A shelf for two drone batteries on top of a plastic spray tank; it also ties the tank's top to the four legs.

- Datum: the upright axis through the tank's outlet and the hub's centre (the tank reaches further forward than back); x to the rear; z from the tray's underside.
- Packs: 190 × 76 × 65 mm, 1.93 kg each, side by side and lengthwise, centred at x = -14. Pads 1.5 mm thick go under them and at their outer sides.
- One strap along each pack, 20 × 2 mm, at y = ±46. It must pass round both ends.
- Packs leave to the rear. The hub above, with its plug sockets, starts at z = 89.
- Tank: M4 threads at (±40, ±92). The plastic grows with heat.
- Legs: lugs with outward faces at x = ±69, M5 threads at y = ±105.9, z = 17.
- Hard landing: three times the weight.
- 300 a year.

Packs, straps, tank and legs all meet here, and one bent sheet can serve them without added brackets. I cut it from 2 mm 5052-H32, which folds at a 2 mm radius.

Four tabs, 23 mm high, turn up against the outward faces of the leg lugs. Six lips, 18 mm high and 36 wide, are folded up out of windows under the packs, so they need no extra sheet and the windows save weight. Two stop the packs sideways and four at the ends.

Each end lip has a slot 4 mm high under a 6 mm bar, and the strap threads through it. The lip stands 2.5 mm from the pack: 2 for the strap and 0.5 of play. A pack rests 3.5 mm up, so lifting it 14.5 mm clears the lips, and there is 20 mm above it.

The tank holes are 4.8 mm for M4, which lets the plastic grow.

The model, in CadQuery:

```python
"""Battery tray."""

from math import cos, radians, sin, tan
import cadquery as cq

ARM_Z = 430
SIDES = (-1, 1)
CORNERS = [(sx, sy) for sy in SIDES for sx in SIDES]
SHEET = 2
CLEAR = {3: 3.4, 4: 4.5, 5: 5.5}
BEND_R = 2
HUB_GAP = 40
HUB_FLOOR = ARM_Z - HUB_GAP / 2
HUB_UNDER = HUB_FLOOR - SHEET
LEG_X = 65
SPLAY = 23
SKID_Y = 262
FOAM_D = 30
SKID_Z = FOAM_D / 2
LEG_TOP_Y = SKID_Y - (HUB_UNDER - SKID_Z) * tan(radians(SPLAY))
CLAMP_LUG_T = 8
CLAMP_LUG_HOLE = 21
UPPER_BOLT_Z = 329
BAR_TOP = 114
BAR_X = LEG_X + CLAMP_LUG_T / 2
DECK_Z = BAR_TOP + SHEET
TANK_H = 194
INSERTS = [(sx * 40, sy * 92) for sx, sy in CORNERS]
INSERT_FLANGE = 2
TRAY_HOLE = 4.8  # ISO 273 coarse, since the tank grows with the heat
TRAY_Z = DECK_Z + TANK_H + INSERT_FLANGE
TRAY_PLAN = [(118, 84), (110, 92), (-102, 92), (-102, 116), (-122, 108), (-146, 70)]
TRAY_WING, TAB_START, TAB_H = 112, 96, 23
PACK_L = 190
PACK_W = 76
PACK_X = -14
PACK_PAD = 1.5
PACK_PLAY = 0.5
STRAP_Y, STRAP_W, STRAP_T = 46, 20, 2
LIP_W, LIP_H, LIP_BAR, LIP_SLOT = 36, 18, 6, 4  # lips stop the packs on all sides; those at the ends hold the straps
LIP_GAP, LIP_WINDOW = 2, 70  # each lip is bent up out of a window under the packs
LIP_REACH = PACK_L / 2 + STRAP_T + PACK_PLAY + SHEET
END_LIPS = [cq.Location((PACK_X + sx * LIP_REACH, sy * STRAP_Y, 0), (0, 0, 90 + 90 * sx)) for sx, sy in CORNERS]  # outer face; x looks inward
SIDE_LIPS = [cq.Location((PACK_X, sy * (PACK_W + PACK_PLAY + PACK_PAD + SHEET), 0), (0, 0, -90 * sy)) for sy in SIDES]


def both_sides(half):
    """A closed outline from its half on the +y side."""
    return [*half, *[(x, -y) for x, y in reversed(half)]]


def clamp_station(bolt_z):
    """How far down the leg a clamp sits whose lug hole is at this height."""
    return (HUB_UNDER - bolt_z - CLAMP_LUG_HOLE * sin(radians(SPLAY))) / cos(radians(SPLAY))


def clamp_bolt_y(bolt_z):
    return LEG_TOP_Y + clamp_station(bolt_z) * sin(radians(SPLAY)) - CLAMP_LUG_HOLE * cos(radians(SPLAY))


def angle(foot, corner, height, width):
    """Sheet that lies on z = 0 from x = foot, and turns up at x = corner."""
    outer_r = BEND_R + SHEET
    return (
        cq.Workplane("XZ")
        .moveTo(foot, 0)
        .lineTo(corner - outer_r, 0)
        .tangentArcPoint((outer_r, outer_r))
        .lineTo(corner, height)
        .lineTo(corner - SHEET, height)
        .lineTo(corner - SHEET, outer_r)
        .tangentArcPoint((-BEND_R, -BEND_R))
        .lineTo(foot, SHEET)
        .close()
        .extrude(width / 2, both=True)
    )


TAB_BOLT_Y = clamp_bolt_y(UPPER_BOLT_Z)
LIP_SLOT_Z = LIP_H - LIP_BAR - LIP_SLOT / 2


def tray_base():
    """The flat of the tray up to the roots of its tabs and lips."""
    root = BAR_X - BEND_R
    base = cq.Workplane("XY").polyline(both_sides(TRAY_PLAN)).close().extrude(SHEET).edges("|Z").fillet(3)
    base = base.union(cq.Workplane("XY").rect(2 * root - 8, 2 * TRAY_WING).extrude(SHEET))
    base = base.union(
        cq.Workplane("XY")
        .pushPoints([(0, side * (TAB_START + TRAY_WING) / 2) for side in SIDES])
        .rect(2 * root, TRAY_WING - TAB_START)
        .extrude(SHEET)
    )
    window = (
        cq.Workplane("XY")
        .box(LIP_WINDOW, LIP_W + 2 * LIP_GAP, SHEET, centered=(False, True, False))
        .translate((-2 * BEND_R, 0, 0))
    )
    for lip in END_LIPS + SIDE_LIPS:
        base = base.cut(window.val().moved(lip))
    return base.cut(cq.Workplane("XY").pushPoints(INSERTS).circle(TRAY_HOLE / 2).extrude(SHEET))


def make_battery_tray():
    tray = tray_base()

    tab = angle(BAR_X - 2 * BEND_R, BAR_X + SHEET, TAB_H, TRAY_WING - TAB_START)
    for sx, sy in CORNERS:
        place = cq.Location((0, sy * (TAB_START + TRAY_WING) / 2, 0), (0, 0, 90 - 90 * sx))
        tray = tray.union(tab.val().moved(place))
    tray = tray.cut(
        cq.Workplane("YZ")
        .pushPoints([(side * TAB_BOLT_Y, UPPER_BOLT_Z - TRAY_Z) for side in SIDES])
        .circle(CLEAR[5] / 2)
        .extrude(BAR_X + SHEET, both=True)
    )

    side_lip = angle(-2 * BEND_R, SHEET, LIP_H, LIP_W)
    strap_slot = cq.Workplane("YZ").center(0, LIP_SLOT_Z).slot2D(STRAP_W + LIP_SLOT, LIP_SLOT).extrude(SHEET)
    end_lip = side_lip.cut(strap_slot)
    for lip in END_LIPS:
        tray = tray.union(end_lip.val().moved(lip))
    for lip in SIDE_LIPS:
        tray = tray.union(side_lip.val().moved(lip))
    return tray


result = make_battery_tray()
```
